A small brushed motor drives a worm through a slotted coupling in a window cleaning robot, and this part holds the motor in line with the worm; 100,000 are needed a year. The 27.7 mm motor weighs 78 g, gives up to 19 mN m, and has a 10 mm boss and two M2.5 holes, 3.5 mm deep and 16 mm apart, in its front face. Measured from its axis and front face, a 2 mm wall stands 14.5 mm to one side with a slot at axis height, 6.1 mm high and reaching from 0.15 mm behind the face to 1.65 mm ahead, and two posts for 2.2 mm screws end 6.5 mm from the axis toward that wall, 19.15 mm below it and 6.5 and 24.5 mm behind the face.

The torque is tiny; what matters is where the motor's axis ends up, and that it stays there when the motor is warm. Steel does not creep, and at this number a progressive die makes the part cheaply. I use 1.5 mm galvanised sheet with a single bend.

The plate against the motor stays flat. It has a 10.1 mm hole for the boss and two 2.7 mm screw holes, and 4 mm screws reach 2.5 mm into the motor without bottoming. A tongue 6 mm wide on the plate's edge enters the slot by 1.8 mm. It sets the plate's height to within 0.05 mm, directly beside the axis, where an error in the bend cannot shift it. The boss has another 0.05 mm of play either way in its hole, so the motor's height is held to within 0.1 mm.

The foot is folded back under the motor onto the two posts. It is 10.5 mm wide, and its upper edge passes the can with about 1.2 mm to spare.

CAD program (CadQuery, mm):

```python
"""Motor bracket. The motor's front face is x = -11 and looks along +x; its axis lies at y = 43.65 (the height) and z = 16.5.
The carrier's slotted wall reaches from z = 0 to z = 2."""

import math
import cadquery as cq

SMALL = dict(d=2.2, length=8, head=4.2, high=1.8, pilot=1.75, clear=2.6, boss=4.6)
BELT_R = 23
BELT_PITCH, PULLEY_TEETH, BELT_TEETH = 5, 26, 48  # T5
PULLEY_X = (BELT_TEETH - PULLEY_TEETH) * BELT_PITCH / 4
RING_MODULE = 0.6
RING_TEETH = 55
PINION_TEETH = 15
PINION_ANGLE = 144
WORM_MODULE = 0.6
WHEEL_TEETH = 32
WORM_D = 8
WORM_PLANE = 16.5
RING_OFFSET = RING_MODULE * (RING_TEETH - PINION_TEETH) / 2
SHAFT_AT = (PULLEY_X + RING_OFFSET * math.cos(math.radians(PINION_ANGLE)), BELT_R + RING_OFFSET * math.sin(math.radians(PINION_ANGLE)))
WORM_Z = SHAFT_AT[1] + (WORM_MODULE * WHEEL_TEETH + WORM_D) / 2
BRACKET_SCREWS = [(-17.5, 24.5), (-35.5, 24.5)]
BRACKET_T, BRACKET_X, BRACKET_Z, BRACKET_FOOT = 1.5, -11, 10, (19, 29.5, -38.6)
BRACKET_PLATE = (2.8, 28.5, 51.5)  # from, to along z, and its top
TONGUE_W, TONGUE_TIP = 6, 0.2  # the bracket's tongue sits in the carrier and lines the motor up with the worm
MOTOR_BOSS_D = 10
MOTOR_SCREW_SPAN = 16


def bracket_holes():
    """In the motor's plate: height, z and diameter."""
    return [(WORM_Z, WORM_PLANE, MOTOR_BOSS_D + 0.1)] + [(WORM_Z, WORM_PLANE + s * MOTOR_SCREW_SPAN / 2, 2.7) for s in (-1, 1)]


def tongue_corners():
    a, b, near = WORM_Z + TONGUE_W / 2, WORM_Z - TONGUE_W / 2, BRACKET_PLATE[0]
    return [(a, near, 0.75), (a, TONGUE_TIP, 0.75), (b, TONGUE_TIP, 0.75), (b, near, 0.75)]


def bracket_corners():
    """The motor's plate down to the foot's bend: height, z and corner radius."""
    (low, high, _), (near, far, top), bend = BRACKET_FOOT, BRACKET_PLATE, BRACKET_Z + 2 * BRACKET_T
    return [(low, bend, 0), (low, far - 8, 2), (high + 2, far, 2), (top, far, 2), (top, near, 2), *tongue_corners(), (high + 3, near, 2), (high + 3, bend + 1.5, 1), (high, bend + 1.5, 1), (high, bend, 0)]


(low, high, end), t = BRACKET_FOOT, BRACKET_T

plate = cq.Workplane("YZ", origin=(BRACKET_X, 0, 0)).polyline([c[:2] for c in bracket_corners()]).close()
for y, z, d in bracket_holes():
    plate = plate.moveTo(y, z).circle(d / 2)
plate = plate.extrude(t)
for y, z, r in bracket_corners()[1:-1]:
    plate = plate.edges(cq.selectors.NearestToPointSelector((BRACKET_X + t / 2, y, z))).fillet(r)

# the foot and the bend, inner radius t
bend_x, bend_z = BRACKET_X - t, BRACKET_Z + 2 * t
c = math.sqrt(0.5)
foot = (
    cq.Workplane("XZ", origin=(0, low, 0))
    .moveTo(end, BRACKET_Z)
    .lineTo(bend_x, BRACKET_Z)
    .threePointArc((bend_x + 2 * t * c, bend_z - 2 * t * c), (bend_x + 2 * t, bend_z))
    .lineTo(bend_x + t, bend_z)
    .threePointArc((bend_x + t * c, bend_z - t * c), (bend_x, bend_z - t))
    .lineTo(end, BRACKET_Z + t)
    .close()
    .extrude(low - high)
    .edges("|Z and <X")
    .fillet(2)
)
screw_holes = (
    cq.Workplane("XY", origin=(0, 0, BRACKET_Z))
    .pushPoints(BRACKET_SCREWS)
    .circle(SMALL["clear"] / 2)
    .extrude(t)
)

result = plate.union(foot.cut(screw_holes))
```
